A pneumatic slide used in rented machines must still show its type, stroke and pressure limits after years of handling.

- It goes on the flat, anodised top of an aluminium body, 174 × 78 mm. Datum: the middle of that face.
- Four bolt holes, 9.6 mm across at the mouth, lie at 32.5 mm along and 34 mm across from the datum, each way. They must stay open.
- A moving load passes 2.5 mm above the face.
- Oil mist, wiping with cleaners, -10 to 60 °C.
- It is applied by hand as the last step of assembly, with no tools.
- 1,200 a year.

Oil and cleaners rule out paper, so this is self-adhesive PET film. At 0.1 mm thick it takes almost nothing from the 2.5 mm under the load, and the fitter only has to peel and press.

A blank film would tell the user nothing, and ink on its outer face would wear away under cloths and cleaners. So the film is clear, and the type, stroke and pressure limits are printed in reverse on its back, between the film and the adhesive: "Guided cylinder, twin rod, bore 16, stroke 50 mm, air 0.15 to 1.0 MPa". The letters are dark, with a light grey ground printed behind them.

The size is 55 × 33 mm, centred on the face. Its long edges then lie 16.5 mm from the middle, while the bolt holes' mouths begin at 29.2 mm, so a label set a few millimetres askew still covers none of them.

A steel-rule die cuts the outline. It is cheap enough for 1,200 a year. The corners have a 0.5 mm radius, so there is no sharp point for a cloth to lift.

The part in build123d (millimetres):

```python
"""Label."""

from build123d import *

# Clear PET, printed in reverse on the back, under the adhesive:
# "Guided cylinder, twin rod, bore 16, stroke 50 mm, air 0.15 to 1.0 MPa"
LABEL_L, LABEL_W, LABEL_T, LABEL_R = 55, 33, 0.1, 0.5

with BuildPart() as label:
    with BuildSketch():
        RectangleRounded(LABEL_L, LABEL_W, LABEL_R)
    extrude(amount=LABEL_T)

result = label.part
```
